Liquid spilt on a robot's plastic deck must not run down into the electronics where tubes pass through it. Find or design a seal for these passages. There are five in each robot, so 5,000 a year.

The deck is 3 mm thick, with a 20 mm hole at each passage. The flat room round the hole is at least 28 mm wide above the deck and 26 mm below it. The tube is 16 mm in diameter, smooth, and pushed through from above after the seal is in place. It stands upright, centred on the hole at the deck's upper face, while the deck slopes by 5°, so the two are never square to each other. Four of the tubes rest on the chassis; the fifth, a drain pipe of about 20 g, is held by its seal alone.

Expect dilute disinfectant, 10 to 35 °C, and a little vibration. The seal must go in by hand and stay put when the tube is pulled out.

A plain rubber grommet does this, with a groove that snaps over the deck's edge. EPDM stands up to dilute disinfectant and stays soft enough to fold through the hole by hand. It is a moulded catalogue shape, so it needs no tool of our own.

The neck is 20 mm across and 3 mm long, to fill the hole. Flanges of 25 mm, each 2 mm thick, overlap the deck by 2.5 mm on both faces and hold the grommet when the tube is drawn out.

The bore is 15 mm for a 16 mm tube, so the rubber is squeezed by 0.5 mm all round. The slope uses part of that: the tube is centred at the deck's upper face, and at the grommet's lower end, 5 mm further down, 5° shifts it by 5 × tan 5° = 0.44 mm. Only about 0.06 mm of squeeze is left at that edge, but at the deck's upper face the full 0.5 mm remains, and there the ring still closes.

CAD program (build123d, mm):

```python
"""Deck grommet."""

from build123d import *

UP = (Align.CENTER, Align.CENTER, Align.MIN)
WALL = 3  # moulded shells
GROMMET_HOLE, GROMMET_D, GROMMET_BORE, GROMMET_LIP = 20, 25, 15, 2  # rubber grommets seal feet and drain in the deck


def stack(*steps, bore=0):
    """A round part along z: each step is a diameter and its two ends."""
    with BuildPart() as part:
        for diameter, low, high in steps:
            with Locations((0, 0, low)):
                Cylinder(diameter / 2, high - low, align=UP)
        if bore:
            Hole(bore / 2)
    return part.part


panel = WALL

result = stack((GROMMET_D, 0, GROMMET_LIP), (GROMMET_HOLE, -panel, 0), (GROMMET_D, -panel - GROMMET_LIP, -panel), bore=GROMMET_BORE)
```
